The fan motor's cable climbs through the filtered-air space of our air shower, from a gland in the deck to a gland in the floor of the control bay. We need something to hold it straight on the way.

Take the deck's top as datum. The lower gland ends at 25 mm; the nut of the upper one begins at 1073 mm. Both lie on one vertical line. A flat wall of 1.2 mm galvanised sheet runs parallel to that line, 48.8 mm from the cable's axis, and can take welds before painting. The cable is 8.8 mm thick. It must not sag, rub or pull on the glands, and the fitter needs about 60 mm free at each gland. Ordinary cable ties are used. 300 a year.

The cable stands almost 49 mm off the only wall, so the rail has to reach out to it. A plain angle does that with one fold: a 20 mm foot for spot welds and a 65 mm leg beside the cable. It is laser cut and folded from 1.2 mm galvanised steel, then powder coated, as it stands in clean air.

The rail is 920 long, which leaves about 64 mm at each gland for fingers and a spanner. Seven pairs of slots, 145 apart, take the ties. Each slot is 8 x 4, and the two of a pair are 10 apart, so a 6 mm bridge stays between them for the tie to pass round. The bridges are centred 48.8 from the foot's face, exactly on the cable's line, so no tie draws the cable sideways. Beyond the outer slots the leg keeps 9 mm of metal. The slots are cut with the blank, and no separate clips are needed.

The model, in build123d:

```python
"""Cable rail. Carries the motor's cable straight from gland to gland; each tie passes round a bridge between two slots.
Drawn lying down: x runs up the wall, from 548.8 above the deck's top, and z runs out from the wall's face."""

from build123d import *

DEPTH = 1000
T = 1.2
FLANGE = 20  # spot-welded laps
END = DEPTH / 2
FAN_CABLE_AT = (180, 450)
CABLE_RAIL = (920, 65)
RAIL_TIES = 7
TIE_SLOT = (8, 4)
TIE_SLOT_PITCH = 10
TIE_PITCH = 145


def bent(points, t=T, radii=None):
    """Section of a folded sheet. The metal lies left of the line; each inside radius is t, or is taken from radii."""
    line = [Vector(p) for p in points]
    ways = [(b - a).normalized() for a, b in zip(line, line[1:])]
    lefts = [Vector(-w.Y, w.X) for w in ways]
    other = [p + (a + b) * (t / (1 + a.dot(b))) for p, a, b in zip(line, lefts[:1] + lefts, lefts + lefts[-1:])]
    with BuildSketch() as section:
        Polygon(*line, *reversed(other), align=None)
        for k, r in enumerate(radii or [t] * (len(line) - 2), 1):
            inner, outer = (other[k], line[k]) if ways[k - 1].cross(ways[k]).Z > 0 else (line[k], other[k])
            fillet(section.vertices().sort_by_distance(inner)[0], r)
            fillet(section.vertices().sort_by_distance(outer)[0], r + t)
    return section.sketch


def poles(width, count):
    return [width * ((k + 0.5) / count - 0.5) for k in range(count)]


def angle_bar(length, height, t=T):
    """An angle along x, with its foot on z = 0 and its heel on the axis."""
    with BuildPart() as part:
        extrude(Plane.YZ * bent([(-FLANGE, 0), (0, 0), (0, height)], t), length / 2, both=True)
    return part.part


RAIL_BRIDGES = [(x, 0, END - T - FAN_CABLE_AT[1]) for x in poles(RAIL_TIES * TIE_PITCH, RAIL_TIES)]

with BuildPart() as part:
    add(angle_bar(*CABLE_RAIL))
    with BuildSketch(Plane.XZ):
        with Locations(*((x, z) for x, _, z in RAIL_BRIDGES)), GridLocations(0, TIE_SLOT_PITCH, 1, 2):
            SlotOverall(*TIE_SLOT)
    extrude(amount=T, mode=Mode.SUBTRACT)

result = part.part
```
